Design the right side of a folding warning triangle: it holds a reflector, shows a fluorescent surface and latches to the left side at the apex.

Datum: pivot axis, at the front face; x toward the apex, y toward the triangle's middle, z forward.

- Pivot: 5 mm rivet. The hub bears forward on a 12.2 mm boss; a 10 mm washer presses behind at z -5.3. It turns 66°.
- Lens: 30 mm wide, back at z -3.3, 6 mm locating hole at (383.9, -21.5), far end slanted 60°, 398 mm away. Its seal round the hole starts at 3.5 mm radius.
- Latch: the left side's socket opens at z -5.3, centred behind the locating hole. It is 9.4 x 4.6 mm and 6.5 mm deep, its long way at 120° to x. Two sprung lips, 3.6 mm long, stand 2.7 mm apart and end 3.4 mm down.
- Latch and release below 30 N.
- Fluorescent area 105 cm²; wind 5.5 N; -40 to +60 °C.
- Yearly need: 300,000.

The latch has to stand on the arm's back, exactly behind the lens's locating hole, so one feature does both jobs. In front of the tray floor a slice of a round peg, 2 mm wide and 3 mm high, locates the lens. Behind the floor it goes on as a blade 9 x 4.2 mm and 6.4 mm high, which stays inside the socket.

The blade's ends keep their full width and centre it in the slot. Its middle is waisted to 2.4 mm for the lips, with barbs beyond. The barbs' backs slope, 0.9 mm over 1.3 mm, so a pull frees them.

The arm is moulded in ABS with 2 mm walls, in a mould that opens straight. Windows beside the neck let the steel reach the barbs. Their corners lie 3.3 mm from the centre, inside the lens's seal, so no water gets in.

The hub is 12.2 mm across, like its boss, and is tied and braced to the tray. The 38 mm band gives 111 cm².

CAD program (FreeCAD, mm):

```python
"""Right arm. The origin is on the tray's floor and centre line, at the middle of the triangle's side; the brief's datum is at (-173.3, 21.5, 3.3), with the same axes."""

from math import atan2, degrees, hypot, radians, sin, sqrt, tan
import FreeCAD as App
import Part
from FreeCAD import Vector

ROOT3 = sqrt(3)
WALL, DRAFT, RIB_DRAFT = 2, 1, 0.6
SIDE = 480  # to the theoretical sharp corners
LENS_W, RIM, CORNER_R = 30, 2, 7
ARM_W = LENS_W + 2 * RIM
RING_X = (SIDE - ARM_W * ROOT3) / 2  # centre of a round end
BAND_Y = 55  # inner edge of the fluorescent band
END_GAP, MITRE_GAP = 0.4, 0.8
TRAY_H = 3.3
BAND_Z = TRAY_H - WALL  # underside of a side arm's band
LENS_PLAY = 0.15
RING_BORE, PEG_H = 6, 3
PIVOT_Y = 21.5
PIVOT_X = RING_X - PIVOT_Y * ROOT3
RIVET_HOLE = 5.2
LUG_R = 5
HUB_L = TRAY_H + WALL
TIE_W, TIE_ANGLE, BRACE_L = 15, 52, 24  # a solid tie and a brace spread each pivot's load along the tray
RIGHT_HUB_D = 12.2
STUD_L, STUD_W, STUD_H, NECK_W, NECK_H, BARB_L, BARB_H = 9, 4.2, 6.4, 2.4, 3.6, 4.4, 1.3
JAW_Y = STUD_W / 2 + 0.2  # half the width of the left side's socket
STUD = App.Placement(
    Vector(RING_X, 0, -WALL),
    App.Rotation(Vector(-0.5, ROOT3 / 2, 0), Vector(ROOT3 / 2, 0.5, 0), Vector(0, 0, -1)),
)  # on the right arm's back
Z_AXIS = Vector(0, 0, 1)
SHARP = (0, 0, 0, 0)


def rect(length, width):
    """Corners of a centred rectangle."""
    x, y = length / 2, width / 2
    return [(-x, -y), (x, -y), (x, y), (-x, y)]


def outline(corners, z, radii=SHARP, inset=0):
    """A convex wire at height z, its corners rounded to the radii, then moved inwards by the inset."""
    points = [Vector(x, y, z) for x, y in corners]
    rounds = []
    for i, point in enumerate(points):
        back = (points[i - 1] - point).normalize()
        ahead = (points[(i + 1) % len(points)] - point).normalize()
        inward = (back + ahead).normalize()
        half_angle = back.getAngle(ahead) / 2
        r = radii[i] - inset if radii[i] else 0
        tip = point + inward * (inset / sin(half_angle))
        length = r / tan(half_angle)
        middle = tip + inward * (r / sin(half_angle) - r)
        rounds.append((r, tip + back * length, middle, tip + ahead * length))

    edges = []
    for i, (r, start, middle, end) in enumerate(rounds):
        if r:
            edges.append(Part.Arc(start, middle, end).toShape())
        edges.append(Part.LineSegment(end, rounds[(i + 1) % len(rounds)][1]).toShape())
    return Part.Wire(edges)


def prism(corners, z, height, draft=0, radii=SHARP):
    """A solid on a convex outline, narrowing away from z by the draft angle."""
    base = outline(corners, z, radii)
    if not draft:
        return Part.Face(base).extrude(Vector(0, 0, height))
    end = outline(corners, z + height, radii, abs(height) * tan(radians(draft)))
    return Part.makeLoft([base, end], True, True)


def strip(inset=0):
    """An arm's outline: round where it covers a corner, slanted at the other end."""
    half, end = ARM_W / 2 - inset, ARM_W / 2 + END_GAP + inset
    corners = [
        (-RING_X + (2 * end - half) / ROOT3, -half),
        (RING_X + half * ROOT3, -half),
        (RING_X + half / ROOT3, half),
        (-RING_X + (2 * end + half) / ROOT3, half),
    ]
    radii = (0 if inset else 1, half, CORNER_R - inset, 0)
    return corners, radii


def band():
    """The fluorescent band, mitred at both ends."""
    corners = [(RING_X - y * ROOT3 - 2 * MITRE_GAP, y) for y in (ARM_W / 2, BAND_Y)]
    return prism([*corners, *((-x, y) for x, y in corners[::-1])], BAND_Z, WALL)


def recess():
    """The room for a lens in its tray."""
    corners, radii = strip(RIM - LENS_PLAY - TRAY_H * tan(radians(DRAFT)))
    return prism(corners, TRAY_H, -TRAY_H, DRAFT, radii)


def peg():
    """Locates a lens by its ring."""
    return Part.makeCone(RING_BORE / 2 - 0.1, RING_BORE / 2 - 0.7, PEG_H, Vector(RING_X, 0, 0))


def side_arm(end, hub_d):
    """Tray, band and pivot lug; end is 1 for a lug at the round end, -1 for one at the slanted end."""
    x = end * PIVOT_X

    corners, radii = strip()
    tray = prism(corners, BAND_Z, WALL - HUB_L, DRAFT, radii)
    rim = prism(corners, BAND_Z, WALL, radii=radii)
    lug = Part.makeCylinder(max(LUG_R, hub_d / 2), WALL, Vector(x, PIVOT_Y, BAND_Z))
    web = prism(
        [
            (x, PIVOT_Y - LUG_R),
            (x + end * 7, PIVOT_Y - LUG_R),
            (x + end * LUG_R * ROOT3 / 2, PIVOT_Y + LUG_R / 2),
        ],
        BAND_Z,
        WALL,
    )

    # a hub behind the lug, tied to the tray
    hub = Part.makeCone(hub_d / 2 - 0.1, hub_d / 2, HUB_L - WALL, Vector(x, PIVOT_Y, -WALL))
    tie_top = TIE_W / 2 - LUG_R / tan(radians(TIE_ANGLE))
    tie = prism(
        [
            (x - TIE_W / 2, PIVOT_Y - LUG_R),
            (x + TIE_W / 2, PIVOT_Y - LUG_R),
            (x + tie_top, PIVOT_Y),
            (x - tie_top, PIVOT_Y),
        ],
        BAND_Z,
        WALL - HUB_L,
        DRAFT,
    )

    # the brace
    y0, y1 = PIVOT_Y + hub_d / 2 - 1.2, ARM_W / 2 - 1
    dx, dy = -end * BRACE_L, y1 - y0
    brace = prism(rect(hypot(dx, dy), 1.6), BAND_Z, WALL - HUB_L, DRAFT)
    brace.rotate(Vector(0, 0, 0), Z_AXIS, degrees(atan2(dy, dx)))
    brace.translate(Vector(x + dx / 2, (y0 + y1) / 2, 0))

    rivet_hole = Part.makeCylinder(RIVET_HOLE / 2, 2 * HUB_L, Vector(x, PIVOT_Y, -HUB_L))
    return (
        tray.fuse(rim)
        .fuse(band())
        .fuse(lug)
        .fuse(web)
        .fuse(hub)
        .fuse(tie)
        .fuse(brace)
        .removeSplitter()
        .cut(recess())
        .cut(rivet_hole)
    )


def barb_windows():
    """The openings beside the stud's neck, inside the lens's ring, through which the mould forms its barbs."""
    top = NECK_H + BARB_H
    windows = prism(
        rect(BARB_L + 0.15, 2 * JAW_Y + 0.15), -WALL - 0.01, WALL + top + 0.3, RIB_DRAFT
    )
    # the barbs' backs slope, so that a pull frees them
    side = [
        (NECK_W / 2 - 0.07, -WALL - 1),
        (NECK_W / 2, NECK_H),
        (STUD_W - NECK_W / 2, top + BARB_H),
    ]
    profile = [Vector(-BARB_L, y, z) for y, z in [*side, *((-y, z) for y, z in side[::-1])]]
    neck = Part.Face(Part.makePolygon([*profile, profile[0]])).extrude(Vector(2 * BARB_L, 0, 0))
    openings = windows.cut(neck)
    openings.Placement = STUD
    return openings


# the stud goes on through the floor, and locates the lens by its ring
blade = prism(rect(2 * RING_BORE, NECK_W - 0.4), 0, PEG_H, DRAFT)
blade.rotate(Vector(0, 0, 0), Z_AXIS, -60)
blade.translate(Vector(RING_X, 0, 0))
blade = blade.common(peg())

shoulder = NECK_H + BARB_H + 0.1
stud = Part.makeLoft(
    [
        outline(rect(STUD_L + 0.1, STUD_W + 0.1), 0),
        outline(rect(STUD_L, STUD_W), shoulder),
        outline(rect(STUD_L / 2, NECK_W - 0.2), STUD_H),
    ],
    True,
    True,
)
stud.Placement = STUD

result = side_arm(-1, RIGHT_HUB_D).fuse(blade).fuse(stud).cut(barb_windows()).removeSplitter()
Part.show(result)
```
